The swivel of a roll manipulator bolts up under its forearm. Design the forearm's half of that joint.

- Carried by: a short upright tube, 101.6 mm outside with a 5 mm wall, on the swivel's axis.
- Bolted to it from below: a lid, 180 mm across and 6.35 mm thick, and under that a housing rim of the same diameter, 15 mm thick, with M10 threads on a 160 mm circle.
- The forearm, 100 mm wide, runs over the joint along the 0-180 degree line, with its underside 35 mm above this part. Screws go in from above.
- An air joint with a collar of 84 mm stands in the middle.
- Load: 1 kN m of bending from any side, and 3.2 kN down.
- The swivel's axis must come out parallel to the elbow's, which is on the same welded forearm.
- 40 a year.

A driver can't get in under the forearm, so the six holes aren't evenly spaced. They lie at 50, 90 and 130 degrees, and opposite at 230, 270 and 310, beside the box. That weakens the joint lengthwise: four screws, 51 mm off the axis, take 1 kN m with 4.9 kN each, and the weight adds 0.5. An M10 clamps with about 25 kN, so it holds.

The plate is 12.7 mm S355, 180 mm across to match the rim. An M10 x 30 screw then passes plate and lid and still has 11 mm of thread in the housing. The 91.6 mm bore equals the tube's and clears the air joint's collar.

It is laser-cut and welded on. Only then is its face milled, parallel to the elbow's seat, and the 11 mm holes drilled; that makes the two axes parallel in spite of the welds.

The part in build123d (millimetres):

```python
"""Wrist flange."""

from collections import namedtuple
from dataclasses import dataclass
from math import cos, radians, sin
from build123d import *

T6 = 6.35
T13 = 12.7
CLEAR = {5: 5.5, 6: 6.6, 8: 9, 10: 11, 12: 13.5, 16: 17.5, 20: 22}  # ISO 273 clearance holes
Taper = namedtuple("Taper", "name bore od t b cw roller count angle lean apex s grams")
B30211 = Taper("30211", 55, 100, 22.75, 21, 18, 10.6, 20, 14.931, 13.149, -154.252, 170.338, (231, 469))
Lock = namedtuple("Lock", "size d h slot slot_deep tab tab_deep t")  # DIN 981 nut and DIN 5406 tab washer
KM10 = Lock(10, 70, 11, 6, 2.5, 6, 2.5, 1.25)
SPINDLE_FLANGE_T = 20
DISC_Z = SPINDLE_FLANGE_T + 4
DISC_TOP = DISC_Z + T6
DISC_SCREWS = 6


@dataclass(frozen=True)
class Upright:
    """A hollow spindle in two taper roller bearings, back to back. Heights count from the plate that carries the spindle."""

    bearing: Taper
    collar: float  # where the lip seal runs
    seal_w: float
    flange: float
    spigot: float
    pcd: float
    screw: int
    screws: int
    thread: float
    pitch: float
    nut: Lock
    undercut: tuple  # radius and depth, DIN 509 E, at the lower cone's shoulder
    od: float  # of the housing
    waist: float
    rim: tuple  # diameter and thickness of the housing's top flange
    top: float
    plate: float  # diameter of the carrying plate
    pad_r: float  # from the axis to the brake pads
    disc_bore: float
    brakes: tuple  # angles of its calipers on the carrying plate

    collar_top = property(lambda j: DISC_TOP + j.seal_w + 4)
    low = property(lambda j: j.collar_top + j.bearing.t)  # shoulder of the lower cup
    nut_z = property(lambda j: j.top - 6 - j.nut.h)
    tab_z = property(lambda j: j.nut_z - j.nut.t)
    high = property(lambda j: j.tab_z - j.bearing.t)  # shoulder of the upper cup
    tip = property(lambda j: j.top - 3)
    press_top = property(lambda j: j.collar_top + j.bearing.b)  # of the lower cone's seat
    slide_low = property(lambda j: j.tab_z - j.bearing.b - 2)  # of the upper cone's seat
    grease_z = property(lambda j: j.low + 25)
    disc_pcd = property(lambda j: (j.od + j.bearing.od) / 2)
    bolts = property(lambda j: circle(j.pcd, j.screws, 180 / j.screws))
    disc_bolts = property(lambda j: circle(j.disc_pcd, DISC_SCREWS, 15))


A4 = Upright(B30211, 65, 10, 104, 55, 80, 10, 6, 50, 1.5, KM10, (2, 0.3), 135, 90, (180, 15), 185, 128, 101, 85, (0,))
WRIST_D = 101.6
WRIST_WALL = 5
WRIST_PCD = 160
WRIST_ANGLES = (50, 90, 130, 230, 270, 310)  # beside the forearm, where a driver reaches
UP = (Align.CENTER, Align.CENTER, Align.MIN)


def polar(r, angle):
    return r * cos(radians(angle)), r * sin(radians(angle))


def circle(pcd, count, start=0.0):
    return [polar(pcd / 2, start + 360 * k / count) for k in range(count)]


WRIST_HOLES = [polar(WRIST_PCD / 2, a) for a in WRIST_ANGLES]


def holes(points, d):
    """Through holes along z in the part that is being built."""
    with Locations(*points):
        Hole(d / 2)


def disc_plate(d, t, *drilled):
    """A round plate; drilled: (points, diameter) for each set of holes."""
    with BuildPart() as plate:
        Cylinder(d / 2, t, align=UP)
        for points, size in drilled:
            holes(points, size)
    return plate.part


CENTRE = [(0, 0)]

result = disc_plate(A4.rim[0], T13, (CENTRE, WRIST_D - 2 * WRIST_WALL), (WRIST_HOLES, CLEAR[10]))
```
